The deck is the floor inside a strapping table. Take x to the right and y to the rear on its top face, from midway between its two M5 fixings (cap screws on washers 15 mm across and 2 mm thick) at y ±251. These sit on frame ledges that reach in to y ±240 and may be 1.5 mm out. M4 screws in the right wall, x 447, meet it at y ±130, 8 mm up. Legs fill the corners beyond x 410, y ±245; a shelf begins at x −34; a roller bracket fills x 427 to 447, y −65 to 15. It carries a sealing head (M6 at x 155 and 275, y −85 and 35), a feed unit (M6 at x 305 and 395, y 17), a transformer (M4 at x 150 and 230, y 170), an M4 earth stud (100, 200) and a solenoid (M5 at x 386, y −68 and −36, adjustable ±2 mm in x). The head's feet bring 700 N. Yearly need: 1,500.

This is a wide floor with many holes, so it is one piece of 3 mm S235, laser cut, folded and powder coated.

Strength isn't the problem; sag is. As a flat sheet over the 480 mm between ledges it could sink 700 × 480³ / (48 × 210,000 × 1,000) = 7.7 mm. The free left edge therefore turns up 36 mm. The right edge turns up 17 mm and also takes the wall screws in press-in nuts. The 5.4 mm holes for these nuts start only 2.3 mm above the bend, and would pull out of round in folding if they were laser cut to size. So they are cut at 3 mm, and drilled out to 5.4 mm after folding and before coating. That makes 3,000 holes a year to drill. Both bends have a 3 mm inside radius.

The sheet is 524 mm wide, so it laps each ledge by 22 mm. Near the legs it narrows to 486 mm, 2 mm clear of each. A notch lets the roller bracket through.

The ledge holes are 9 mm for M5 screws, which covers the frame's 1.5 mm error. The washers keep the 8.5 mm screw heads from dropping through. The solenoid gets slots with 4 mm of travel along x. Head and feed unit have 6.6 mm holes for M6.

The model, in CadQuery:

```python
"""Deck."""

from math import cos, radians, sin
import cadquery as cq


def about(size, middle=0):
    return middle - size / 2, middle + size / 2


def polar(r, angle):
    return r * cos(radians(angle)), r * sin(radians(angle))


LENGTH = 910
DEPTH = 580
LEG = 45
BODY_Z = 505
RAIL_T = 3
RAIL_INSET = 5
SPAN_X, SPAN_Y = LENGTH - 2 * LEG, DEPTH - 2 * LEG
WALL_X = LENGTH / 2 - RAIL_INSET - RAIL_T
PLATE_T = 3
DECK_X = -17
DECK_W = 524
DECK_Z = BODY_Z + RAIL_T + PLATE_T
SCREW_Z, DECK_SCREW_Y, LEDGE_Y = 519, 130, 251
STRAP_T = 0.6
STRAP_Y = -25
ROLLER_X = 439
BRACKET_SCREW = 32
HEAD_X = 215
CHEEK_X = 54
CHEEK_T = 12
FOOT_Y = 60
FEED_X = HEAD_X + 43
FEED_SLOPE = 17
NIP = 100
DRIVE_D = 56
PINCH_D = 32
NIP_OPEN = 1
DRIVE_AT = (NIP, -(DRIVE_D + STRAP_T) / 2)
PINCH_AT = (NIP, DRIVE_AT[1] + (DRIVE_D + PINCH_D) / 2 + NIP_OPEN)
LEVER_PIVOT = 74
LEVER_Y = (-25.3, 14.7)
PINCH_ARM_W = 24
PINCH_ARM_T = 4
SOLENOID_L = 60
SOLENOID_ROD = 10
SOLENOID_SCREWS = [(0, y) for y in about(32)]
FEED_FEET = [(x, STRAP_Y + 42) for x in (305, 395)]
HEAD_FEET = [(HEAD_X + x * (CHEEK_X + CHEEK_T / 2), STRAP_Y + y * FOOT_Y) for x in (-1, 1) for y in (-1, 1)]
TRANSFORMER_AT, TRANSFORMER_SCREWS = (190, 170), [(-40, 0), (40, 0)]
DECK_EARTH = (100, 200)
CLINCH = {4: 5.4, 5: 6.4}  # holes for self-clinching nuts


def block(x, y, z):
    """A box between two values on each axis."""
    size = [abs(b - a) for a, b in (x, y, z)]
    return cq.Workplane("XY").box(*size, centered=False).translate((min(x), min(y), min(z)))


def shifted(points, by):
    return [(x + by[0], y + by[1]) for x, y in points]


def flange(root, out, width, reach, t):
    """A bend and its upright leg; root is the x of the bend's start, out is its direction along x."""
    r = t
    across, down = polar(1, -45)
    return (
        cq.Workplane("XZ", origin=(root, 0, 0))
        .moveTo(0, -t)
        .threePointArc((out * (r + t) * across, r + (r + t) * down), (out * (r + t), r))
        .lineTo(out * (r + t), reach)
        .lineTo(out * r, reach)
        .lineTo(out * r, r)
        .threePointArc((out * r * across, r + r * down), (0, 0))
        .close()
        .extrude(width / 2, both=True)
    )


PINCH_ARM_X = FEED_X + LEVER_PIVOT * cos(radians(FEED_SLOPE)) + PINCH_AT[1] * sin(radians(FEED_SLOPE))
PINCH_ARM_Y = STRAP_Y + LEVER_Y[0]
SOLENOID_AT = PINCH_ARM_X + PINCH_ARM_W / 2 + SOLENOID_ROD + SOLENOID_L / 2, PINCH_ARM_Y - PINCH_ARM_T / 2

left, right, inner = DECK_X + 2 * PLATE_T, WALL_X - 2 * PLATE_T, SPAN_Y / 2 - 2

deck = (
    block((left, SPAN_X / 2 - 3), about(DECK_W), (-PLATE_T, 0))
    .union(flange(left, -1, DECK_W, 36, PLATE_T))
    .union(block((left, right), (-inner, inner), (-PLATE_T, 0)))
    .union(flange(right, 1, 2 * inner, 17, PLATE_T))
    .cut(block((ROLLER_X - 18, WALL_X), about(2 * BRACKET_SCREW + 22, STRAP_Y), (-PLATE_T, 17)))
)

deck = (
    deck.copyWorkplane(cq.Workplane("XY"))
    .pushPoints(HEAD_FEET + FEED_FEET)
    .hole(6.6, PLATE_T)
    .pushPoints([(0, -LEDGE_Y), (0, LEDGE_Y)])
    .hole(9, PLATE_T)  # room for the welded frame's scatter
    .pushPoints(shifted(SOLENOID_SCREWS, SOLENOID_AT))
    .slot2D(4 + 5.5, 5.5)  # the solenoid's place sets the gap between the feed unit's rollers
    .cutBlind(-PLATE_T)
    .pushPoints([DECK_EARTH])
    .hole(4, PLATE_T)
    .pushPoints(shifted(TRANSFORMER_SCREWS, TRANSFORMER_AT))
    .hole(CLINCH[4], PLATE_T)
)

result = (
    deck.copyWorkplane(cq.Workplane("YZ", origin=(WALL_X, 0, SCREW_Z - DECK_Z)))
    .pushPoints([(-DECK_SCREW_Y, 0), (DECK_SCREW_Y, 0)])
    .hole(CLINCH[4], PLATE_T)  # laser cut at 3 mm, drilled to size after folding
)
```
